A track wheel of a pool robot turns on a fixed plastic stub, and this part goes between them. Measure from the stub's root face.

The stub is 40.7 mm long, 18 mm in diameter at its tip and thicker toward the root by 0.65° a side. Two lugs on the root face, opposite each other, are 2.8 mm wide and 0.8 mm high and reach out to a radius of 13.5 mm. The acetal wheel's hub runs from 1.9 to 40.4 mm. Its bore is 22.7 mm at the tip end and opens toward the root by 0.8° a side. Something fixed to the stub's end keeps the wheel on.

The wheel turns both ways at up to 40 rpm and presses with up to 200 N. It runs in pool water with fine sand and gets no grease. We need 80,000 a year, four to a robot.

Wear should fall on a cheap sleeve and not on the stub. HDPE slides well on acetal when wet and takes up practically no water, so its clearance stays. At 80,000 a year it is injection moulded.

Both surfaces follow their neighbours' tapers, which also gives the mould its draft. At the tip the sleeve is 22.4 mm outside, 0.3 mm under the wheel's bore, and 18.25 mm inside, 0.25 mm over the stub. That leaves a wall of about 2.1 mm. The pressure is low: 200 N / (22.4 x 38.5 mm) = 0.23 MPa.

A flange of 28 mm diameter and 1.7 mm thickness keeps the wheel's hub off the root face, with 0.2 mm of play. Two slots in it, 3.1 mm wide and 0.9 mm deep, drop over the lugs. So the sleeve stands still and the wheel turns on it, rather than the sleeve wearing the stub. The tip has a 0.5 mm chamfer.

CAD program (build123d, mm):

```python
"""Wheel bush. The stub's root face is at z = -0.7 and its tip at z = 40."""

from math import radians, tan
from build123d import *

STUB_D, STUB_Z0, STUB_Z1, BUSH_D, HUB_D = 18, -0.7, 40, 22.4, 28
WHEEL_Z0 = 1.2
KEY_H = 0.8


def stack(*bands):
    """One solid from lofts that stand on each other; each band is a list of outlines, smooth within itself."""
    lofts = [Solid.make_loft(band, ruled=len(band) == 2) for band in bands]
    return lofts[0].fuse(*lofts[1:]).solid() if lofts[1:] else lofts[0]


def block(x0, x1, y0, y1, z0, z1, draft=0.0):
    """A rib or pad with these sizes at z1, which draft makes larger toward z0."""
    (x0, x1), (y0, y1), g = sorted((x0, x1)), sorted((y0, y1)), abs(z1 - z0) * tan(radians(draft))
    if not draft:
        return Solid.make_box(x1 - x0, y1 - y0, abs(z1 - z0), Plane((x0, y0, min(z0, z1))))
    return stack([Wire.make_polygon([(x0 - e, y0 - e, z), (x1 + e, y0 - e, z), (x1 + e, y1 + e, z), (x0 - e, y1 + e, z)]) for z, e in ((z0, g), (z1, 0))])


def post(x, y, z0, z1, d, draft=0.7, on=Plane.XY):
    """A boss or core pin of diameter d at z1, which draft makes larger toward z0; with a negative draft, d holds at z0."""
    root = Plane(on.from_local_coords((x, y, z0)), z_dir=on.z_dir * (1 if z1 > z0 else -1))
    h = abs(z1 - z0)
    taper = h * tan(radians(draft))
    return Solid.make_cone(d / 2 + max(taper, 0), d / 2 + min(taper, 0), h, root) if draft else Solid.make_cylinder(d / 2, h, root)


def hole(x, y, z0, z1, d, on=Plane.XY):
    return post(x, y, z0, z1, d, 0, on)


def turned(shape, count, start=0.0):
    """Copies of a feature, evenly round the z axis."""
    return [shape.rotate(Axis.Z, start + 360 * k / count) for k in range(count)]


with BuildPart() as bush:
    add([hole(0, 0, STUB_Z0, WHEEL_Z0 - 0.2, HUB_D), post(0, 0, 0, STUB_Z1, BUSH_D, 0.8)])
    chamfer(bush.edges().group_by(Axis.Z)[-1], 0.5)
    add(post(0, 0, STUB_Z0 - 1, STUB_Z1, STUB_D + 0.25, 0.65), mode=Mode.SUBTRACT)
    add(turned(block(5, 15, -1.55, 1.55, STUB_Z0, STUB_Z0 + KEY_H + 0.1), 2), mode=Mode.SUBTRACT)

result = bush.part
```
